Paper dust gets under the moving yoke of a pneumatic axis from both sides. Each side needs a wiper along the yoke's whole length.

Positions are across and up from the bore axis.

- The yoke is 111 mm long, and covers close both its ends. Its underside lies at height 20.3, with a groove from 14.0 to 15.4 across, 1.2 deep.
- The barrel below has a flat top at height 18. Its corner is rounded at 4.5 mm radius about the point 13.5 across, 13.5 up.
- The yoke runs both ways at up to 1.5 m/s. Drag comes off a thrust of 250 N, so keep it low.
- The yoke's height over the barrel varies by about 0.1 mm either way.
- 5 to 50 °C, indoors. 2,000 a year.

Low drag with a varying gap calls for a lip that bends instead of a block that is squeezed. TPE is soft enough, and the constant section suits extrusion, cut to 110.6 mm so that it fits between the end covers.

The foot is 1.6 mm wide for a 1.4 mm groove. It grips by 0.1 mm on each side and needs no glue or screws. The covers keep it from creeping out lengthwise.

The lip is 0.6 mm thick and about 4 mm long. It flares outward and meets the barrel's rounded corner 16.2 mm from the centre, so dust is turned away before it reaches the flat top. When free, its tip lies 0.3 mm inside the barrel's surface, measured straight down. The surface slopes there, so the lip bends by about 0.25 mm, and it keeps touching as the gap changes.

The model, in OpenSCAD:

```openscad
// Side wiper.

$fn = 96;

TIE = 13.5;  // centre of the barrel's rounded corner, across and up
LOBE_R = 4.5;
YOKE_L = 111;
YOKE_UNDER = 20.3;
WIPER_Y = [14, 15.4];
KEEP_DEEP = 1.2;
WIPER_GRIP = 0.1;
WIPER_PRESS = 0.3;
WIPER_LIP_T = 0.6;

SHOE_L = YOKE_L - 0.4;
WIPER_LIP_Y = 16.2;  // where the lip lies on the barrel's corner
WIPER_LIP_Z = TIE + sqrt(pow(LOBE_R, 2) - pow(WIPER_LIP_Y - TIE, 2));
WIPER_FOOT = [WIPER_Y[0] - WIPER_GRIP, WIPER_Y[1] + WIPER_GRIP];
WIPER_SECTION = [  // a foot in the yoke's groove, and a thin lip that flares outward and bends
    [WIPER_FOOT[0], YOKE_UNDER + KEEP_DEEP],
    [WIPER_FOOT[0], YOKE_UNDER],
    [WIPER_LIP_Y, WIPER_LIP_Z - WIPER_PRESS],
    [WIPER_LIP_Y + 0.8 * WIPER_LIP_T, WIPER_LIP_Z - WIPER_PRESS + 0.6 * WIPER_LIP_T],
    [WIPER_FOOT[0] + 1.25 * WIPER_LIP_T, YOKE_UNDER],
    [WIPER_FOOT[1], YOKE_UNDER],
    [WIPER_FOOT[1], YOKE_UNDER + KEEP_DEEP]
];

module wiper() {
    rotate([90, 0, 90])
        linear_extrude(height = SHOE_L, center = true)
            polygon(WIPER_SECTION);
}

wiper();
```
